Three of these locate a drive bay's sheet-metal bracket in its server and hold it there under shock.

- Mounted in a 1 mm steel wall; distances are from its outer face.
- Chassis ear: 1.2 mm thick, from 0.4 to 1.6 mm out, with an L-shaped notch 4 mm wide. The stud drops in, then slides 5 mm along. It must also keep the ear from moving away sideways.
- Inside the wall, screw heads on a removable cage pass 1 mm from the inner face.
- Worst load: 80 N across the stud, at the ear.
- 60,000 a year, for dry indoor use.

The notch sets the neck: 3.8 mm in 4 mm. It is 2 mm long, so the 1.2 mm ear has 0.4 mm free on each side. A 5 mm head, 1 mm thick, is wider than the notch and keeps the ear on.

At 60,000 a year the stud is cold headed from C10C wire and zinc plated, with no cutting. Its 2.5 mm tail goes through the wall and is staked. The neck's shoulder seats on the outer face. Bending at the tail is 80 N x 1.0 mm / 1.53 mm³ = 52 MPa, which the soft steel carries.

The staked end is a low cone, 0.4 mm high, and leaves nearly 0.6 mm for the passing screw heads.

The part in FreeCAD (millimetres):

```python
"""Stud."""

import FreeCAD as App
import Part
from FreeCAD import Vector

T = 1
STUD_HEAD_D, STUD_HEAD_H, STUD_NECK, STUD_L, STUD_TAIL = 5, 1, 3.8, 3, 2.5
STAKE_RIM = 0.7
STAKE_H = 0.4


def turned(*profile):
    """Solid from its outline (radius, z) about z."""
    points = [Vector(r, 0, z) for r, z in profile]
    face = Part.Face(Part.makePolygon(points + points[:1]))
    return face.revolve(Vector(0, 0, 0), Vector(0, 0, 1), 360)


def tail(d):
    """Outline of a pin's tail through the sheet, under z = 0: staked over."""
    r, rim = d / 2, d / 2 + STAKE_RIM
    return [(0, -T - STAKE_H), (r, -T - STAKE_H), (rim, -T), (r, -T), (r, 0)]


def stud_profile():
    r, neck = STUD_HEAD_D / 2, STUD_L - STUD_HEAD_H
    return [*tail(STUD_TAIL), (STUD_NECK / 2, 0), (STUD_NECK / 2, neck), (r, neck), (r, STUD_L - 0.2), (r - 0.2, STUD_L), (0, STUD_L)]


result = turned(*stud_profile())
Part.show(result)
```
